- The right-hand post of a small robot's frame, hidden in its leg and carrying torso, head and arm.
- Datum: the post's axis; heights from the floor in mm. Outboard is −x, front is −y.
- Stands on the chassis at 32; the torso's roof allows 770.
- Leg bracket: flat against the outboard side, 10 from the axis; M5 at 50 and 136. It alone sets the post upright.
- Torso plate: against the rear, 10 from the axis; M5 at 540 and 706.
- Chest standoff: against the front, 10 from the axis; M4 at 752.
- Leg shells: 3.5 mm screws from rear to front at 180, 340 and 460.
- Arm: an M4 blind rivet nut, 6 mm hole, outboard at 730.
- Bolt heads may not stand outside; M5 heads are 8.5 across.
- Worst load: 4.6 N·m fore and aft at 540.
- 2,000 a year.

All the neighbours sit flat on faces 10 mm from the axis, so a standard 20 mm square tube fits without machining. I use 6063-T6 with 2 mm walls, sawn to 730 mm and drilled in a jig.

Bolt heads have to disappear. Each bolt enters through a 9.5 mm hole in one wall and bears on the inside of the opposite one; the 16 mm bore has room for the head. The two foot holes are 5.2 mm instead of 5.5, because their fit over an 86 mm pitch is what keeps the post plumb.

The weakest section under load is at 540, where a 9.5 mm and a 5.5 mm hole sit in the front and rear walls. Its section modulus is about 507 mm³, so 4,560 / 507 = 9 MPa, far below what this alloy takes. The leg screws pass through 4 mm holes in both walls. The rivet nut's hole goes through the outboard wall only.

The model, in CadQuery:

```python
"""Right upright."""

import cadquery as cq

X, Y, Z = cq.Vector(1, 0, 0), cq.Vector(0, 1, 0), cq.Vector(0, 0, 1)
CLEAR = {2.9: 3.6, 3: 3.4, 3.5: 4, 4: 4.5, 5: 5.5, 8: 8.4}
SHEET = 2
CHASSIS_Z = 30
LEG_SCREWS = (180, 340, 460)
TUBE, TUBE_WALL, TUBE_CORNER, UPRIGHT_TOP, FOOT_BOLTS, PLATE_BOLTS = 20, 2, 0.5, 762, (50, 136), (540, 706)
FOOT_HOLE = 5.2
UPRIGHT_FOOT = CHASSIS_Z + SHEET
RIVET_NUT_HOLE = 6
BOLT_ACCESS = 9.5
STAY_Z = 752
SHOULDER = cq.Vector(132, 0, 730)


def rod(at, way, d, length):
    """A round bar from a point."""
    return cq.Workplane(cq.Plane(origin=at, normal=way)).circle(d / 2).extrude(length)


BOLT_SEATS = [*((X, z, FOOT_HOLE) for z in FOOT_BOLTS), *((Y, z, CLEAR[5]) for z in PLATE_BOLTS), (-Y, STAY_Z, CLEAR[4])]  # each bolt's head passes one wall and bears inside the other
UPRIGHT_HOLES = [*((side * way, z, d, TUBE / 2) for side, z, hole in BOLT_SEATS for way, d in ((1, hole), (-1, BOLT_ACCESS))), *((Y, z, CLEAR[3.5], TUBE) for z in LEG_SCREWS),
                 (X, SHOULDER.z, RIVET_NUT_HOLE, TUBE / 2)]  # side, height, size, depth


def make_left_upright():
    length = UPRIGHT_TOP - UPRIGHT_FOOT
    plane = cq.Workplane("XY", origin=(0, 0, UPRIGHT_FOOT))
    bore = plane.rect(TUBE - 2 * TUBE_WALL, TUBE - 2 * TUBE_WALL).extrude(length)
    upright = plane.rect(TUBE, TUBE).extrude(length).edges("|Z").fillet(TUBE_CORNER).cut(bore)
    for side, z, d, deep in UPRIGHT_HOLES:
        upright = upright.cut(rod(side * (TUBE / 2) + Z * z, -side, d, deep))
    return upright


result = make_left_upright().mirror("YZ")
```
